Please design the seal between a disk drive's lid and its housing. It keeps office dust out of the disk chamber for the drive's life, at 5 to 55 °C, and must not load the thin lid heavily.

The lid's flange is a flat stainless face. Metal pads stop it 1.0 mm above the housing's flat rim. Both faces follow this outline, with x from the centre line, y from the front end, and corner radii, in mm: (-46,4.8 R45), (31.8,4.8 R10), (46,19 R10), (46,64.2 R40), (36.1,80 R7), (46,87.5 R6), (46,127.3 R10), (32,141.3 R10), then the last five corners mirrored to the other side.

The lid is flat from 2.85 mm outside that outline to 4.1 mm outside it, where its front edge ends; the rim ends 4.4 mm outside it. The lid's flange lies at z 15.5 and the rim at z 14.5, measured from the drive's underside. The lid comes off only for repair. We build 2,000,000 a year.

The seal must be unbroken round the whole chamber, and so slender a ring is hard to lay loose. It is therefore moulded straight on to the lid, in soft EPDM of about Shore A 30.

The bead is 1 mm wide at its root and runs from 2.9 to 3.9 mm outside the outline. That keeps it on the lid's flat, just clear of the bend and 0.2 mm inside the lid's front edge, and 0.5 mm inside the rim's edge.

It stands 1.35 mm high. Closed to 1.0 mm it is squeezed by 0.35 / 1.35 = 26%, which leaves some seal where the thin lid bows between screws. Soft rubber and a narrow bead keep the force on the lid low.

Both flanks have 5 degrees of draft to leave the mould, and the free edge is rounded by 0.3 mm.

The model, in CadQuery:

```python
"""Gasket."""

from math import radians, tan
import cadquery as cq

COVER_T = 0.6
FLANGE = 16.1
FIELD = [(-46, 4.8, 45), (31.8, 4.8, 10), (46, 19, 10), (46, 64.2, 40), (36.1, 80, 7), (46, 87.5, 6), (46, 127.3, 10), (32, 141.3, 10),
         (-32, 141.3, 10), (-46, 127.3, 10), (-46, 87.5, 6), (-36.1, 80, 7), (-46, 64.2, 40)]
GASKET_IN, GASKET_W, GASKET_T, GASKET_DRAFT, GASKET_R = 2.9, 1, 1.35, 5, 0.3  # Shore A 30, squeezed to 1.0


def outline(corners, grow, z):
    """A wire at height z through corners (x, y, radius), grown all round."""
    points = [cq.Vector(x, y, 0) for x, y, r in corners]
    face = cq.Face.makeFromWires(cq.Wire.makePolygon(points, close=True))
    for point, (x, y, r) in zip(points, corners):
        corner = min(face.Vertices(), key=lambda v: (v.Center() - point).Length)
        face = face.fillet2D(r, [corner])
    wire = face.outerWire().offset2D(grow, "intersection")[0]
    return wire.moved(cq.Location((0, 0, z)))


top = FLANGE - COVER_T
bottom = top - GASKET_T
widening = GASKET_T * tan(radians(GASKET_DRAFT))

outer = (
    cq.Workplane("XY")
    .add(outline(FIELD, GASKET_IN + GASKET_W, top))
    .toPending()
    .extrude(-GASKET_T, taper=GASKET_DRAFT)
)
# the opening is widest at the bottom
opening = (
    cq.Workplane("XY")
    .add(outline(FIELD, GASKET_IN + widening, bottom))
    .toPending()
    .extrude(GASKET_T, taper=GASKET_DRAFT)
)

result = outer.cut(opening).faces("<Z").edges().fillet(GASKET_R)
```
